- Face plate of a fibre outlet. It is pushed into a wall frame from the front, must stay there, and holds a keystone insert pushed in from behind.
- Datum: visible face, z rearward, x along the plate from its centre.
- Frame: face 45 × 22.5 mm, up to 0.2 under; seat at z = 8.2; edge 4.5 thick; catching edges 41 apart; 20 clear width. It hides the plate's sides.
- Insert: nose 14.5 × 15.9 at z = 0, growing to 14.7 × 16.1 at z = 9.9, where shoulders 16.7 wide stop it.
- Its catches are 12 wide and face rearward at z = 8.1: a fixed one reaching x = −9.05, and a sprung one reaching 12.1 on a latch whose outer face is at 11.3 and tip at z = 5.5. The fixed one hooks in first, then the insert swings home.
- A reversed insert must not seat.
- Loads: 40 N pull either way; fingers release it at 20 N or less.
- No sink or extra opening in the face.
- Moulds: side cores, no lifters.
- 100,000 a year.

The face must stay clean while the rear carries springs and undercuts. I mould the plate in PC-ABS, which is tough enough for snaps, with a 1.5 mm floor.

Two arms catch the frame with 1.1 mm hooks that overlap it by 0.9 mm. Their necks thin to 0.9 mm at the floor against sink, and two thin gussets stiffen each.

The socket's opening is 19.35 × 14.9 mm, with ledges at z = 8.2, 0.1 mm behind the insert's catches. Side cores form the rooms under the ledges through one long wall, where the frame hides the openings.

A brace from each end of the socket limits the arm's bend. It also meets the latch tip of a reversed insert 4.4 mm before the seat.

Inside the rim, a wall thicker at its foot than 0.6 of the floor, 0.9 mm, would sink the face. A socket 17.1 mm wide would miss that by 0.27 mm at its long walls and by 0.65 mm where rooms 14 mm wide end against one of them; braces of 1.05 mm would miss it by 0.15 mm. So the socket is 16.4 mm wide and the rooms end 7.3 mm from the middle. At the floor the long walls are 0.82 mm thick, and 0.9 mm where the rooms end, the end wall by the sprung catch at most 0.86 mm, the braces 0.9 mm and the walls round the blocks' square holes at most 0.9 mm.

The room under the fixed catch's ledge starts at the floor, as a 1.2 mm high sill there would make the floor 2.7 mm thick. The side cores' draft still raises the floor under both ledges by up to 0.16 mm.

The insert's shoulders bear on 0.68 mm of each long wall. Half of the 40 N pull comes on the end wall by the sprung catch, 1.6 mm off its middle, and bends its 12 × 0.74 mm at about 30 MPa; PC-ABS yields at about 50.

Pull loads each catch about 1.7 mm outside its neck's centre line and 8.5 mm above the neck's middle, so friction of about 0.2 must keep the arm from turning in. That needs a test.

The part in FreeCAD (millimetres):

```python
"""Plate."""

from math import radians, tan
import FreeCAD as App
import Part
from FreeCAD import Vector

DRAFT = 0.5
PLAY = 0.1
SLOPE = tan(radians(DRAFT))
PLATE_L, PLATE_W, PLATE_D, PLATE_R, EDGE_R = 45, 22.5, 8.2, 0.5, 0.3
WALL, FLOOR = 1.2, 1.5
BLOCK_X, BLOCK_L, BLOCK_Y, BLOCK_D = 19, 3, 7.2, 7.7
HOLE, HOLE_X, HOLE_Y = 1.8, 20.7, 5.5  # leaves walls of at most 0.9 at the floor
ARM_W, ARM_X, ARM_T, ARM_END, RECESS_W = 7.2, 20.3, 1.3, 23.4, 7.6
ROOT_T, ROOT_R = 0.9, 0.4  # the arm bends below its ribs, and thins to 0.6 of the floor so that the face doesn't sink
ROOT_L, ROOT_Z, ROOT_PITCH = 1.5, 12, 2.7  # two gussets, as thin, stiffen its inner side
RIB_T, RIB_X, RIB_Z = 1, 16.5, 7  # below its ribs the arm is narrower by their thickness, so that side cores can end them
STOP_X, STOP_Z, STOP_T, STOP_L = 16.1, 16, 0.9, 1.2  # a brace from each end of the socket stops the arm and turns away a reversed keystone
CATCH_H, CATCH_Z, CATCH_LAND, CATCH_END, CATCH_STEP = 1.1, 12.8, 0.3, 15.4, 0.2
SOCKET_X0, SOCKET_X1, SOCKET_W, LEAD_IN = -9.8, 13.7, 16.4, 1  # its walls, too, are at most 0.9 at the floor
OPENING_L, OPENING_W = 19.35, 14.9  # keystone catch opening
LEDGE_W = 14.6  # the rooms under the ledges end where the long wall is 0.9 thick
GROOVE_Z, SHELF_T = 5.3, 1.3  # groove under the sprung catch's ledge
WINDOW_L, WINDOW_W, WINDOW_LAND = 16.5, 14.7, 0.4  # keystone window
NOSE_L = 16.1
NOSE_D = 9.9
HOOK_D = 8.1
NECK_W = ARM_W - 2 * RIB_T
LEDGE_X0 = -NOSE_L / 2
LEDGE_X1 = LEDGE_X0 + OPENING_L
LEDGE_Z = HOOK_D + PLAY


def box(length, width, z, height):
    return Part.makeBox(length, width, height, Vector(-length / 2, -width / 2, z))


def drafted_box(length, width, z, height, x=0, y=0):
    """A box that narrows from z to z + height; the height may be negative."""
    inset = abs(height) * SLOPE
    (z0, a0, b0), (z1, a1, b1) = sorted([
        (z, length / 2, width / 2),
        (z + height, length / 2 - inset, width / 2 - inset),
    ])
    wedge = Part.makeWedge(-a0, z0, -b0, -b1, -a1, a0, z1, b0, b1, a1)
    return wedge.rotated(Vector(0, 0, 0), Vector(1, 0, 0), 90).translated(Vector(x, y, 0))


def rounded_rect(length, width, radius, x, z):
    a, b = length / 2 - radius, width / 2 - radius
    arcs = [
        Part.makeCircle(radius, Vector(x + i * a, j * b, z), Vector(0, 0, 1), angle, angle + 90)
        for i, j, angle in ((1, 1, 0), (-1, 1, 90), (-1, -1, 180), (1, -1, 270))
    ]
    edges = []
    for k, arc in enumerate(arcs):
        edges += [Part.makeLine(arcs[k - 1].Vertexes[-1].Point, arc.Vertexes[0].Point), arc]
    return Part.Wire(edges)


def drafted_rounded_box(length, width, z, height, x=0):
    """The same with rounded corners."""
    inset = abs(height) * SLOPE
    return Part.makeLoft(
        [
            rounded_rect(length, width, PLATE_R, x, z),
            rounded_rect(length - 2 * inset, width - 2 * inset, PLATE_R - inset, x, z + height),
        ],
        True,
        True,
    )


def round_bottom(shape, z):
    return shape.makeFillet(EDGE_R, [e for e in shape.Edges if e.CenterOfMass.z < z + PLAY])


def profile(points, half_width):
    """A profile in x and z, extruded to both sides."""
    corners = [Vector(x, -half_width, z) for x, z in points]
    return Part.Face(Part.makePolygon(corners + corners[:1])).extrude(Vector(0, 2 * half_width, 0))


def fillet_corners(shape, radius, points):
    """Round the edges of a profile that start from the given corners."""
    middles = [Vector(x, 0, z) for x, z in points]
    edges = [e for e in shape.Edges if any(e.CenterOfMass.distanceToPoint(m) < 0.001 for m in middles)]
    return shape.makeFillet(radius, edges)


def arm_notches():
    """The room beside the right arm's neck; its bevelled end is the foot of the ribs."""
    neck, recess = NECK_W / 2, RECESS_W / 2
    points = [(neck, FLOOR), (recess, FLOOR), (recess, RIB_Z + recess - neck), (neck, RIB_Z)]
    corners = [Vector(RIB_X - PLAY, y, z) for y, z in points]
    notch = Part.Face(Part.makePolygon(corners + corners[:1])).extrude(Vector(PLATE_L / 2, 0, 0))
    return [notch, notch.mirror(Vector(0, 0, 0), Vector(0, 1, 0))]


def root_gussets():
    """Two gussets on the inner side of the right arm's neck."""
    inner = ARM_X - ARM_T
    ribs = [drafted_box(PLATE_L, ROOT_T, FLOOR, ROOT_Z, y=y) for y in (-ROOT_PITCH / 2, ROOT_PITCH / 2)]
    wedge = profile([(inner - ROOT_L, FLOOR), (inner, FLOOR), (inner, ROOT_Z)], NECK_W / 2)
    return [wedge.common(rib) for rib in ribs]


def spring_arm():
    """A tapered blade with two ribs; its square catch goes behind the edge of the frame."""
    height, crest = ARM_END - RIB_Z, ARM_X + CATCH_H
    root = ARM_X - ARM_T - (ARM_END - FLOOR) * SLOPE
    ribs = profile([(RIB_X, RIB_Z), (ARM_X - ARM_T, RIB_Z), (ARM_X - ARM_T, ARM_END)], ARM_W)
    ribs = ribs.cut(drafted_box(PLATE_L, NECK_W + 2 * height * SLOPE, ARM_END, -height))
    points = [
        (root, FLOOR), (root - 1, FLOOR), (root - 1, FLOOR / 2), (ARM_X + 1, FLOOR / 2), (ARM_X + 1, FLOOR), (root + ROOT_T, FLOOR),
        (ARM_X, RIB_Z), (ARM_X, CATCH_Z), (crest, CATCH_Z), (crest, CATCH_Z + CATCH_LAND), (ARM_X + CATCH_STEP, CATCH_END), (ARM_X, CATCH_END),
        (ARM_X, ARM_END), (ARM_X - ARM_T, ARM_END),
    ]
    blade = profile(points, ARM_W)
    blade = fillet_corners(blade, ROOT_R, [(root, FLOOR), (root + ROOT_T, FLOOR)])
    blade = fillet_corners(blade, EDGE_R, [(ARM_X, ARM_END)])
    return (
        blade.fuse(ribs)
        .common(drafted_box(PLATE_L, ARM_W + 2 * RIB_Z * SLOPE, 0, ARM_END))
        .cut(arm_notches())
        .fuse(root_gussets())
        .removeSplitter()
    )


def ledge_rooms():
    # the rooms under the socket's ledges run out through the lower walls, as side cores stand in for lifters
    # their draft thickens the end wall inward, so it starts thinner than ROOT_T
    near, far = LEDGE_X1 - 3 * PLAY, SOCKET_X1 - ROOT_T + 2 * PLAY
    inset = (PLATE_W + LEDGE_W) / 2 * SLOPE
    shelf = GROOVE_Z - SHELF_T
    rooms = []
    # the ledges themselves are level
    for x0, x1, z0, z1, end_z1 in (
        (SOCKET_X0 - 2 * PLAY, LEDGE_X0 + 3 * PLAY, FLOOR, LEDGE_Z, LEDGE_Z),
        (near, far, GROOVE_Z, LEDGE_Z, LEDGE_Z),
        (near, far, FLOOR, shelf, shelf - inset),
    ):
        room = Part.makeWedge(
            x0, -PLATE_W / 2, z0, z0 + inset, x0 + inset,
            x1, LEDGE_W / 2, z1, end_z1, x1 - inset,
        )
        ends = [
            e for e in room.Edges
            if e.CenterOfMass.y > LEDGE_W / 2 - PLAY and abs(e.tangentAt(e.FirstParameter).x) > 0.9
        ]
        rooms.append(room.makeFillet(PLATE_R, ends))
    return rooms


arm, rooms, edge = spring_arm(), ledge_rooms(), WINDOW_L / 2

# tray
plate = round_bottom(drafted_rounded_box(PLATE_L, PLATE_W, PLATE_D, -PLATE_D), 0)
cavity = round_bottom(
    drafted_rounded_box(PLATE_L - 2 * WALL, PLATE_W - 2 * WALL, PLATE_D, FLOOR - PLATE_D), FLOOR
)
plate = plate.cut(cavity)

# a block at each end
block_x = BLOCK_X + BLOCK_L / 2
plate = plate.fuse([
    drafted_box(BLOCK_L, 2 * BLOCK_Y, FLOOR, BLOCK_D - FLOOR, x=x) for x in (-block_x, block_x)
])
# the end walls step down to the blocks
plate = plate.cut(box(2 * PLATE_L, 2 * (BLOCK_Y + PLAY), BLOCK_D, PLATE_D))
# recesses for the arms
plate = plate.cut(box(2 * PLATE_L, RECESS_W, FLOOR, PLATE_D))
# square holes
plate = plate.cut([
    drafted_box(HOLE, HOLE, BLOCK_D, FLOOR - BLOCK_D, x=x, y=y)
    for x in (-HOLE_X, HOLE_X)
    for y in (-HOLE_Y, HOLE_Y)
])
plate = plate.removeSplitter()
plate = plate.fuse(arm).fuse(arm.mirror(Vector(0, 0, 0), Vector(1, 0, 0))).removeSplitter()

# keystone socket
plate = plate.fuse(
    drafted_rounded_box(
        SOCKET_X1 - SOCKET_X0, SOCKET_W, FLOOR, NOSE_D - FLOOR, x=(SOCKET_X0 + SOCKET_X1) / 2
    )
)
# braces, in line with the arms' lower ribs
plate = plate.fuse(drafted_box(2 * STOP_X, STOP_T, FLOOR, STOP_Z - FLOOR, y=(RIB_T - ARM_W) / 2))
plate = plate.cut(
    profile(
        [(SOCKET_X0 - STOP_L, NOSE_D), (LEDGE_X1 + LEAD_IN, NOSE_D), (STOP_X - STOP_L, STOP_Z), (STOP_L - STOP_X, STOP_Z)],
        ARM_W,
    )
)
plate = plate.removeSplitter()
plate = plate.cut(
    drafted_box(OPENING_L, OPENING_W, NOSE_D, FLOOR - NOSE_D, x=(LEDGE_X0 + LEDGE_X1) / 2)
)
# lead-in for the latch
plate = plate.cut(
    profile(
        [(LEDGE_X1 - LEAD_IN, NOSE_D - 2 * LEAD_IN), (LEDGE_X1 + LEAD_IN, NOSE_D), (LEDGE_X1 - LEAD_IN, NOSE_D)],
        OPENING_W / 2,
    )
)
# window, bevelled behind so that the insert can swing in;
# by the fixed catch it runs up past the floor, so that the side core's draft leaves no lip over it
plate = plate.cut(
    profile(
        [(-edge, 0), (edge, 0), (edge, WINDOW_LAND), (edge + FLOOR - WINDOW_LAND, FLOOR), (-edge, FLOOR + PLATE_R + 2 * PLAY)],
        WINDOW_W / 2,
    )
)
plate = plate.cut(rooms)

result = plate.removeSplitter()
Part.show(result)
```
